Design the tyre for a heavy indoor site robot with four driven, steered wheels and no suspension.

- It sits on a plain aluminium rim, 216 mm in diameter and 100 mm wide.
- The wheel's axle runs 135 mm above the floor.
- The robot weighs 965 kg full. On an uneven slab two wheels may carry all of it, 4.7 kN each.
- Drive torque peaks at 220 N m, forward and back.
- The wheel also steers under load while the robot stands, round an upright axis 105 mm beside the tyre's middle.
- Floors are concrete with grit and wet putty, or finished floors that must not be marked.
- Needed: 400 a year.

A solid tyre suits this load: it cannot puncture, and it holds the axle height. It is compression moulded in grey natural rubber, which leaves no black marks, and bonded to the rim.

The axle height sets the outside at 270 mm, so the rubber is 27 mm thick. The tyre is 96 mm wide, 2 mm inside each rim edge. The bond is lightly loaded: 220 N m / 0.108 m over π × 216 × 96 mm² is 0.03 MPa.

Each shoulder has 26 grooves, 9 mm wide and 6 mm deep, to give wet putty somewhere to go. The two rows are staggered by half a pitch, so that the wheel does not roll from gap to gap. A plain rib 6 mm wide stays round the crown. The mould parts there, and every groove runs out to the side, so both halves draw off straight. The shoulders are rounded to 14 mm, which eases steering at a standstill.

The model, in CadQuery:

```python
"""Tyre."""

import cadquery as cq

WHEEL_D = 270
RIM_D = 216
WHEEL_IN = 55
WHEEL_OUT = 155
TREAD, GROOVE_W, GROOVE_H, SHOULDER_R = 26, 9, 6, 14


def both(v):
    return (-v, v)


TYRE_W = WHEEL_OUT - WHEEL_IN - 4

tyre = (
    cq.Workplane("XY")
    .circle(WHEEL_D / 2)
    .extrude(TYRE_W / 2, both=True)
    .edges("%CIRCLE")
    .fillet(SHOULDER_R)
    .faces(">Z")
    .workplane(origin=(0, 0, 0))
    .hole(RIM_D + 0.1)
)

for side in both(1):  # staggered blocks on both shoulders
    grooves = (
        cq.Workplane("XY", origin=(0, 0, side * 3))
        .polarArray(WHEEL_D / 2, (1 + side) * 90 / TREAD, 360, TREAD)
        .rect(2 * GROOVE_H, GROOVE_W)
        .extrude(side * (TYRE_W / 2 - 3))
    )
    tyre = tyre.cut(grooves)

result = tyre
```
